We need the piece that carries the turret motor in the base of a robot arm and lets a fitter tighten its belt.

Datum: the motor shaft's nominal axis, x along the belt. The 2.9 kg motor hangs below. Its face is 80 mm square with a pilot 70 mm across and 3 high, and four 6.6 mm holes on a 90 mm circle at 45° to x, through a 10 mm flange. Two level ledges, 84 mm apart across x and 70 long, lie in the plane of the motor's face. They have M6 threads at x ±28, y ±47.5.

The belt runs 24 mm above that plane and pulls with up to 300 N. The pulley's hub, 40 mm across, starts 7.5 mm above it. The pocket round the ledges reaches from x -45 to +43 and y ±57, and its corners have a radius of 11 mm. The belt needs 2 mm of adjustment each way. The room is dry and closed. 300 a year.

The job is a flat bridge between two ledges that can slide along the belt. A laser-cut plate of S235 does that without bending or welding. It is zinc-plated against rust.

It measures 80 x 110 mm, so at either end of its 2 mm travel it still clears the pocket. The corners are rounded to 9 mm. At 6 mm thick it stays 1.5 mm below the pulley's hub and gives the motor's M6 screws one diameter of thread. Those four holes are tapped, so no nuts are needed on the belt side.

The middle hole is 70.3 mm and centres the motor on its pilot. Four slots, 6.6 mm wide and 10.6 long, lie along x and give the 2 mm each way. Friction holds the setting: even at 5 kN a screw and a coefficient of 0.15, four screws hold 3 kN against the belt's 300 N.

CAD program (FreeCAD, mm):

```python
"""J1 motor plate."""

import math
import FreeCAD as App
import Part
from FreeCAD import Vector

clear = {3: 3.4, 4: 4.5, 5: 5.5, 6: 6.6, 8: 9, 10: 11}


def polar(r, angle, at=(0, 0)):
    return at[0] + r * math.cos(math.radians(angle)), at[1] + r * math.sin(math.radians(angle))


def corners(x, y, at=(0, 0)):
    return [(at[0] + i * x, at[1] + j * y) for i, j in ((1, 1), (-1, 1), (-1, -1), (1, -1))]


def bolt_spots(count, circle):
    """A circle of screws, set half a pitch off the x axis."""
    return [polar(circle / 2, (k + 0.5) * 360 / count) for k in range(count)]


motor_pilot = 70
motor_screw = 6
motor_spots = bolt_spots(4, 90)
j1_plate = (80, 110, 6)
j1_plate_r = 9
j1_plate_spots = corners(28, 47.5)


def slot(d, spot, thick):
    """A slot gives 2 each way along x."""
    x, y = spot
    r = d / 2
    a, b = Vector(x - 2, y - r, 0), Vector(x + 2, y - r, 0)
    c, e = Vector(x + 2, y + r, 0), Vector(x - 2, y + r, 0)
    wire = Part.Wire([
        Part.LineSegment(a, b).toShape(),
        Part.Arc(b, Vector(x + 2 + r, y, 0), c).toShape(),
        Part.LineSegment(c, e).toShape(),
        Part.Arc(e, Vector(x - 2 - r, y, 0), a).toShape(),
    ])
    return Part.Face(wire).extrude(Vector(0, 0, thick))


def make_j1_motor_plate():
    length, width, thick = j1_plate
    plate = Part.makeBox(length, width, thick, Vector(-length / 2, -width / 2, 0))
    upright = [e for e in plate.Edges if e.BoundBox.ZLength > thick / 2]
    plate = plate.makeFillet(j1_plate_r, upright)

    cuts = [Part.makeCylinder((motor_pilot + 0.3) / 2, thick)]
    cuts += [slot(clear[6], spot, thick) for spot in j1_plate_spots]
    # motor screws, tapped
    cuts += [Part.makeCylinder(motor_screw / 2, thick, Vector(x, y, 0)) for x, y in motor_spots]
    return plate.cut(cuts)


result = make_j1_motor_plate()
Part.show(result)
```
